This terminal brings 16 A from a fuse holder's front contact to a 6.3 x 0.8 mm quick-connect receptacle (IEC 61210: 96 N push, 88 N pull, 7.8 mm of blade) beside the holder's plastic barrel. All lengths run back from the shoulder where an 11 mm neck meets the 9.2 mm barrel: the front contact's tail, 0.4 mm thick and flush with the barrel, reaches 8.7 and has an eye 1.5 mm wide from 5.4 to 7.5; the barrel ends at 20, where other live metal stands 3.2 off the axis and needs 3 mm of distance. On the tab's side the barrel has a flat 4.1 mm off the axis, and the receptacle's insulation needs 1.2 mm above it. A nut with an 11.8 mm bore, 5 mm long, must pass over everything, up to 1.35 mm off centre; 500,000 a year.

The receptacle sets 0.8 mm strip, so I stamp and curl the terminal from C260 brass and tin it. A 3.5 mm band springs round the barrel, curled 0.08 mm tight, and takes the 96 N push against the shoulder. A crimp would spring back, so the pull goes elsewhere: a 1.2 mm tongue in a window is pressed down into the tail's eye and bears on its far edge. The tongue only holds: pressed brass relaxes, and a dry joint would then heat up at 16 A. So the terminal is also soldered to the tail, through the 0.65 mm that the window leaves open on each side of the tongue.

The nut decides the tab's shape. The root is 5.4 mm wide and lies close to the barrel, which gives the nut room to shift sideways once past the band. Only then does the tab step out by 0.7 mm to a full 6.35 mm blade, whose inner face stands 5.3 mm off the axis and leaves the 1.2 mm. The blade's corners clear the shifted nut by just under 0.2 mm.

The tip ends at 17.5 mm, which keeps 3.3 mm to the other live metal.

The model, in FreeCAD:

```python
"""Side terminal. z = 0 is the band's front edge."""

import FreeCAD as App
import Part
from FreeCAD import Vector
from math import acos, atan2, cos, degrees, hypot, radians, sin, tan

NECK_END = 20
BARREL_D = 9.2
PRESS = 0.08
TAB_W, TAB_T, TAB_L, TAB_CHAMFER = 6.35, 0.8, 7.8, 0.9
TAB_HOLE_D, TAB_HOLE_BACK = 1.8, 4.5
BAND_W, BAND_FLAT, RELIEF_W, ROOT_CHAMFER, SIDE_TIP = 3.5, 3, 0.7, 0.5, 37.5
BAND_END = 174  # degrees that each arm reaches
ROOT_W, STEP, STEP_ANGLE = 5.4, 0.7, 25  # the root is narrower than the blade and steps out at its far end, so that the nut passes
WINDOW_W, WINDOW_Z, WINDOW_L = 2.5, 25.5, 2.8  # it stops short of the step's second bend
TONGUE_W, TONGUE_L = 1.2, 2
TUBE_T = 0.4
TUBE_D = 9.2
TAB_X = TUBE_D / 2  # the side tab lies on the tube's tail
BAND_R = (BARREL_D - PRESS) / 2
STEP_TANGENT = 1.5 * TAB_T * tan(radians(STEP_ANGLE / 2))  # from a corner of the step to the end of its bend


def arm_corner(flat_x, flat_w, bend_r, radius):
    """The corner's angle that leads from a flat into a circle about z."""
    centre = hypot(flat_x - bend_r, flat_w / 2)
    return degrees(atan2(flat_w / 2, flat_x - bend_r) + acos((radius - bend_r) / centre))


def curled_arm(t, flat_x, flat_w, bend_r, radius, end):
    """The section of a strip with half a flat on +x and an arm, curled to the angle end at radius."""
    corner = arm_corner(flat_x, flat_w, bend_r, radius)

    def on_bend(r, angle):
        return Vector(flat_x - bend_r + r * cos(radians(angle)), flat_w / 2 + r * sin(radians(angle)), 0)

    def on_curl(r, angle):
        return Vector(r * cos(radians(angle)), r * sin(radians(angle)), 0)

    curves = [
        Part.LineSegment(Vector(flat_x, 0, 0), on_bend(bend_r, 0)),
        Part.Arc(on_bend(bend_r, 0), on_bend(bend_r, corner / 2), on_bend(bend_r, corner)),
        Part.LineSegment(on_bend(bend_r, corner), on_curl(radius, corner)),
        Part.Arc(on_curl(radius, corner), on_curl(radius, (corner + end) / 2), on_curl(radius, end)),
        Part.LineSegment(on_curl(radius, end), on_curl(radius + t, end)),
        Part.Arc(on_curl(radius + t, end), on_curl(radius + t, (corner + end) / 2), on_curl(radius + t, corner)),
        Part.LineSegment(on_curl(radius + t, corner), on_bend(bend_r + t, corner)),
        Part.Arc(on_bend(bend_r + t, corner), on_bend(bend_r + t, corner / 2), on_bend(bend_r + t, 0)),
        Part.LineSegment(on_bend(bend_r + t, 0), Vector(flat_x + t, 0, 0)),
        Part.LineSegment(Vector(flat_x + t, 0, 0), Vector(flat_x, 0, 0)),
    ]
    return Part.Face(Part.Wire([c.toShape() for c in curves]))


def prism(points, direction):
    """The closed polygon through the points, extruded."""
    return Part.Face(Part.makePolygon(points + points[:1])).extrude(direction)


def edges_at(shape, points):
    """The edges whose middles lie at the points."""
    return [e for e in shape.Edges if any(e.CenterOfMass.isEqual(p, 1e-5) for p in points)]


staked = True

window, tip, middle = WINDOW_Z - NECK_END, SIDE_TIP - NECK_END, -TAB_X - TAB_T / 2
step_z, dip = tip - TAB_L - STEP_TANGENT, TUBE_T if staked else 0

# a quick-connect blade with lead-in corners and a detent hole, on its narrower root
root_z, blade_z = BAND_W + RELIEF_W, tip - TAB_L
half = [
    (BAND_FLAT / 2, BAND_W),
    (BAND_FLAT / 2, root_z),
    (ROOT_W / 2 - ROOT_CHAMFER, root_z),
    (ROOT_W / 2, root_z + ROOT_CHAMFER),
    (ROOT_W / 2, blade_z),
    (TAB_W / 2, blade_z + (TAB_W - ROOT_W) / 2),
    (TAB_W / 2, tip - TAB_CHAMFER),
    (TAB_W / 2 - TAB_CHAMFER, tip),
]
outline = prism(
    [Vector(0, y, z) for y, z in half + [(-y, z) for y, z in reversed(half)]],
    Vector(-BARREL_D, 0, 0),
)
hole = Part.makeCylinder(TAB_HOLE_D / 2, BARREL_D, Vector(0, 0, tip - TAB_HOLE_BACK), Vector(-1, 0, 0))
opening = Part.makeBox(BARREL_D, WINDOW_W, WINDOW_L, Vector(-BARREL_D, -WINDOW_W / 2, window))
opening = opening.makeFillet(TAB_T / 4, [e for e in opening.Edges if e.BoundBox.XLength > BARREL_D / 2])

# the stepped sheet, bent at a middle radius of 1.5 thicknesses
bend_z = step_z - STEP / tan(radians(STEP_ANGLE))
miter = TAB_T / 2 * tan(radians(STEP_ANGLE / 2))
outer, inner = middle - TAB_T / 2, middle + TAB_T / 2
profile = [
    (outer, 0),
    (outer, bend_z - miter),
    (outer - STEP, step_z - miter),
    (outer - STEP, tip),
    (inner - STEP, tip),
    (inner - STEP, step_z + miter),
    (inner, bend_z + miter),
    (inner, 0),
]
sheet = prism([Vector(x, -TAB_W, z) for x, z in profile], Vector(0, 2 * TAB_W, 0))
sheet = sheet.makeFillet(TAB_T, edges_at(sheet, [
    Vector(outer, 0, bend_z - miter),
    Vector(inner - STEP, 0, step_z + miter),
]))
sheet = sheet.makeFillet(2 * TAB_T, edges_at(sheet, [
    Vector(inner, 0, bend_z + miter),
    Vector(outer - STEP, 0, step_z - miter),
]))

# the tongue in the window is pressed down into the eye of the tube's tail, and locks the two
under = [(-TAB_X, window), (-TAB_X + dip, window + TONGUE_L)]
tongue = prism(
    [Vector(x, -TONGUE_W / 2, z) for x, z in under + [(x - TAB_T, z) for x, z in reversed(under)]],
    Vector(0, TONGUE_W, 0),
)

# the band's flat lies on -x
arm = curled_arm(TAB_T, TAB_X, BAND_FLAT, TAB_T, BAND_R, BAND_END).extrude(Vector(0, 0, BAND_W))
band = arm.fuse(arm.mirror(Vector(0, 0, 0), Vector(0, 1, 0))).removeSplitter()
band = band.rotated(Vector(0, 0, 0), Vector(0, 0, 1), 180)

blade = outline.cut(hole).cut(opening).common(sheet)
result = blade.fuse(tongue).fuse(band).removeSplitter()
Part.show(result)
```
